The gap between a robot's chest and its swinging arm needs a fixed cover, one on each side, 100 a year. Ideally one shape fits left and right; the right shoulder is the left one turned half round.

From the shoulder's axis and the robot's middle plane:
- The arm's flat root turns 209 mm out, from 20 degrees back to 60 ahead. A felt ring, 104 mm outside, 80 inside and 2 mm thick, fills the space in front of it.
- The arm's hub, 30 mm across, turns on the axis.
- The chest's side is about 196 mm out at the axis and curves away, faster behind than ahead. It has 13 mm holes 24 mm ahead of the axis and behind it.
- Through those holes lie M4 threads in the shoulder's bearing block, behind a plate whose face is 176 mm out.

The cover carries no load but the felt's rubbing. It is in plain view.

The chest's side is a thin shell, so the cover reaches through it and stands on the bearing block. Two posts, 12 mm across, pass the 13 mm holes and rest on the plate at 176 mm. The heads of their M4 screws sit deep inside, on 4 mm of nylon, and the arm hides them.

The outer face is a flat disc, 138 mm across and 2.5 mm thick, 207 mm out, which leaves 2 mm for the felt. A 32 mm hole clears the hub by 1 mm all round. From the disc a cone widens towards the chest and closes the view from the side.

The cone's edge is cut to the chest's curve with a 0.6 mm gap. Turned half round, front and back change places, so I cut both to the fuller front curve. One shape then fits both sides, and the gap behind is wider.

That edge would need a complicated mould. PA12 powder, filled and painted, makes it directly.

CAD program (FreeCAD, mm):

```python
"""Shoulder socket. The black cone between chest and flipper; z is the shoulder's axis."""

import math
import FreeCAD as App
import Part
from FreeCAD import Vector

SEAM = 0.6  # between two shells
PRINT_WALL = 2.5  # sintered nylon covers
SHELL_DRAFT = 3  # formed shells, at their seams
CHEST_ROWS = [(660, 147, 330, 124), (800, 147, 330, 124), (826, 154, 335, 125), (850, 171, 372, 128), (880, 183, 350, 133), (915, 193, 300, 138), (955, 201, 256, 142),
              (1010, 206, 220, 143), (1060, 205, 191, 143), (1118, 200, 166, 139), (1173, 192, 145, 132), (1225, 178, 133, 121), (1280, 157, 132, 104)]
CHEST_FULL = 3
SHOULDER_Z = 1150


def sin(degrees):
    return math.sin(math.radians(degrees))


def cos(degrees):
    return math.cos(math.radians(degrees))


def steps(start, end, count):
    return [start + (end - start) * k / count for k in range(count + 1)]


def blend(rows, at):
    """The other columns of rows where the first is at, on curves that don't overshoot."""
    k = min(max(sum(row[0] <= at for row in rows) - 1, 0), len(rows) - 2)
    rates = [[(v - u) / (b[0] - a[0]) for u, v in zip(a, b)] for a, b in zip(rows, rows[1:])]
    slopes = [rates[0], *([2 * p * q / (p + q) if p * q > 0 else 0 for p, q in zip(a, b)] for a, b in zip(rates, rates[1:])), rates[-1]]
    h = rows[k + 1][0] - rows[k][0]
    t = (at - rows[k][0]) / h
    return [(1 + 2 * t) * (1 - t) ** 2 * a + t * (1 - t) ** 2 * h * p + t * t * (3 - 2 * t) * b + t * t * (t - 1) * h * q
            for a, b, p, q in zip(rows[k], rows[k + 1], slopes[k], slopes[k + 1])][1:]


def oval(turn, full):
    """A point of the unit outline of that fullness."""
    reach = (abs(cos(turn)) ** full + abs(sin(turn)) ** full) ** (-1 / full)
    return reach * cos(turn), reach * sin(turn)


def drafted(half, y, fade):
    """The half width of a shell that leaves its tool along y: it has draft at the seam, until its own curve gives enough."""
    return half - sin(SHELL_DRAFT) * fade * math.tanh(abs(y) / fade)


def outward(skin, turn, level):
    """The normal of a skin, which is a function of the turn round it and the level along it."""
    return (skin(turn + 0.1, level) - skin(turn - 0.1, level)).cross(skin(turn, level + 0.01) - skin(turn, level - 0.01)).normalize()


def hull(skin, levels, depth=0, count=48):
    """The solid inside a skin, or inside the surface that lies that deep under it."""
    rings = [[skin(turn, level) - outward(skin, turn, level) * depth for turn in steps(0, 360, count)[:-1]] for level in levels]
    for ring in (rings[0], rings[-1]):  # the two ends are flat
        middle = sum(ring, Vector()) / count
        normal = sum(((a - middle).cross(b - middle) for a, b in zip(ring, ring[1:] + ring[:1])), Vector()).normalize()
        ring[:] = [p - normal * (p - middle).dot(normal) for p in ring]
    wires = []
    for ring in rings:
        curve = Part.BSplineCurve()
        curve.interpolate(Points=ring, PeriodicFlag=True, Parameters=[float(k) for k in range(count + 1)])
        wires.append(Part.Wire([curve.toShape()]))
    return Part.makeLoft(wires, True, False, False, 8)


def rod(d, z0, z1, x=0, y=0):
    """A cylinder along z."""
    return Part.makeCylinder(d / 2, abs(z1 - z0), Vector(x, y, min(z0, z1)))


CLEAR = {2: 2.4, 3: 3.4, 4: 4.5, 5: 5.5, 6: 6.6, 8: 9}  # clearance holes
ALONG = App.Placement(Vector(), App.Rotation(Vector(0, 1, 0), 90))  # lays a round piece along x
SHOULDERS = [App.Placement(Vector(0, 0, SHOULDER_Z), App.Rotation(Vector(0, 0, 1), turn)) for turn in (0, 180)]
BLOCK_OUT = 173
SOCKET_SCREWS = [(0, -24), (0, 24)]
CAP_T = 3
HUB_D = 30
SOCKET_FACE, SOCKET_D, SOCKET_POST = 207, 138, 12


def socket_room():
    """The chest's side with a gap, as full behind as ahead, so that one socket fits both shoulders."""
    def side_skin(turn, z):
        half, front, _ = blend(CHEST_ROWS, z)
        x, y = oval(turn + 180, CHEST_FULL)
        return Vector(drafted(half, front * y, front / 3.5) * x, front * y, z)
    return hull(side_skin, steps(SHOULDER_Z - 110, SHOULDER_Z + 110, 6), -SEAM)


cap = BLOCK_OUT + CAP_T
profile = [(HUB_D / 2 + 1, SOCKET_FACE), (SOCKET_D / 2, SOCKET_FACE), (SOCKET_D / 2 + 22, SOCKET_FACE - 44), (SOCKET_D / 2 + 19, SOCKET_FACE - 44),
           (SOCKET_D / 2 - 2, SOCKET_FACE - PRINT_WALL), (HUB_D / 2 + 1, SOCKET_FACE - PRINT_WALL)]
outline = Part.makePolygon([Vector(x, 0, z) for x, z in profile + profile[:1]])
socket = Part.Face(outline).revolve(Vector(0, 0, 0), Vector(0, 0, 1), 360)
socket = socket.cut(socket_room().transformed((SHOULDERS[0] * ALONG).inverse().toMatrix()))
socket = socket.fuse([rod(SOCKET_POST, cap, SOCKET_FACE - 1, *point) for point in SOCKET_SCREWS]).removeSplitter()
socket = socket.cut([rod(8.2, cap + 4, SOCKET_FACE, *point) for point in SOCKET_SCREWS] + [rod(CLEAR[4], cap, cap + 4, *point) for point in SOCKET_SCREWS])

result = socket.removeSplitter()
Part.show(result)
```
